- Housing of the chamber round a pool cleaner's pulsing valve. It turns slowly with the hose inside a fixed body.
- Datum: the shoulder in the body's bore, lengths upward. The bore tapers from 50.6 mm there to 54.2 mm at 185, where the body ends under a 1.4 mm thrust washer of 58.4 mm.
- Below: an inlet plate with its seat at 3.3, a 45.1 mm spigot and a 42 x 2 O-ring.
- Above: a tube whose flange, 54 mm across, sits at 190.4. Its plug is 22 mm long and 50.6 mm across, tapering to 50.2; a 50 x 2 O-ring seals it.
- Below the plug, a 50.1 mm ring 3.5 mm thick needs a seat at 164.7.
- Inside: a soft valve 44 mm wide.
- 35 kPa of suction within; 150 N downward when the hose is pushed on.
- Grit, chlorine. 30,000 a year.

Suction tries to crush this tube. By the formula for a long PP pipe, a 1.8 mm wall at 25 mm radius buckles at about 140 kPa, four times the load; a 1 mm wall would go at about 24 kPa. So the wall is 1.8 mm, and 1.5 mm only in the socket, which the plug backs up.

It is injection moulded in PP on one long core, drawn from the flange's end. Bore and outside follow the body's 0.55° taper, which serves as draft.

The outside clears the body by 0.85 mm, so grit can pass. Only a land under the flange runs close, with 0.25 mm of play, and acts as the upper journal. The flange, 58.4 mm across and 4 mm thick, takes the push on to the washer.

Its mouth holds the upper O-ring in an open groove, squeezed by a fifth. A step 0.8 to 0.9 mm wide seats the ring under the plug. It also takes the tube's push: the tube's 54 mm flange is narrower than the groove's 54.4 mm mouth, so the tube sinks about 0.15 mm, until its plug stands on the ring.

The part in CadQuery (millimetres):

```python
"""Cartridge. The O-ring in its mouth seals on the outer tube's plug, and grips it, so that the two turn as one.
Drawn with z = 0 at its lower end, 3.3 mm above the shoulder in the body's bore. Stations (S_...) are heights counted from 44 mm below that shoulder."""

import math
import cadquery as cq

CORE_SLOPE = math.tan(math.radians(0.55))  # on long cores
S_SEAT = 44  # the shoulder in the body that keeps the inlet plate in
S_BODY_TOP = 229
BODY_BORE_R = 25.3
FIT, RUN = 0.15, 0.25  # radial play of pieces that are pushed together, and of those that turn or slide far
CARTRIDGE_WALL, CARTRIDGE_FLANGE_R, CARTRIDGE_FLANGE_T = 1.8, 29.2, 4
RELIEF = 0.85  # it clears the bore by this between its two journals, the plate's rim and a land under the flange
SEAT_PLAY, WASHER_T = 0.8, 1.4  # its flange rests on the thrust washer, so its far end stays off the body's shoulder
PLATE_RIM_T = 2.5
GLAND_DEPTH = 1.6
GLAND_W = 2.7
PLUG_L = 22
PLUG_PLAY = 0.1
SOCKET_STEP = 0.9
LOCATOR_T = 3.5
S_PLATE = S_SEAT + SEAT_PLAY
S_CARTRIDGE = S_PLATE + PLATE_RIM_T
S_OUTER = S_BODY_TOP + WASHER_T + CARTRIDGE_FLANGE_T
S_LOCATOR = S_OUTER - PLUG_L - FIT - LOCATOR_T


def bore_r(station):
    """The body's bore, which opens upward."""
    return BODY_BORE_R + (station - S_SEAT) * CORE_SLOPE


def cartridge_r(station):
    """The housing's bore."""
    return bore_r(station) - RELIEF - CARTRIDGE_WALL


def socket_r(station):
    """The wider part of it, which takes the locating ring and the outer tube's plug."""
    return cartridge_r(station) + SOCKET_STEP


length, flange, step = S_OUTER - S_CARTRIDGE, S_OUTER - CARTRIDGE_FLANGE_T - S_CARTRIDGE, S_LOCATOR - S_CARTRIDGE
mouth, gland, floor, land = cartridge_r(S_CARTRIDGE), socket_r(S_OUTER) - PLUG_PLAY + GLAND_DEPTH, length - GLAND_W, step - 2
outside = lambda z, play: (bore_r(S_CARTRIDGE + z) - play, z)
housing = (
    cq.Workplane("XZ")
    .polyline([
        (mouth + 0.55, 0), (mouth + CARTRIDGE_WALL - 0.4, 0),
        outside(1.2, RELIEF), outside(land - 2, RELIEF), outside(land, RUN), outside(flange, RUN),
        (CARTRIDGE_FLANGE_R, flange), (CARTRIDGE_FLANGE_R - 0.1, length),
        (gland + 0.3, length), (gland, length - 0.6), (gland, floor), (socket_r(S_OUTER - GLAND_W), floor),
        (socket_r(S_LOCATOR), step), (cartridge_r(S_LOCATOR), step), (mouth, 1.2),
    ])
    .close()
    .revolve(360, (0, 0, 0), (0, 1, 0))
)

result = housing
```
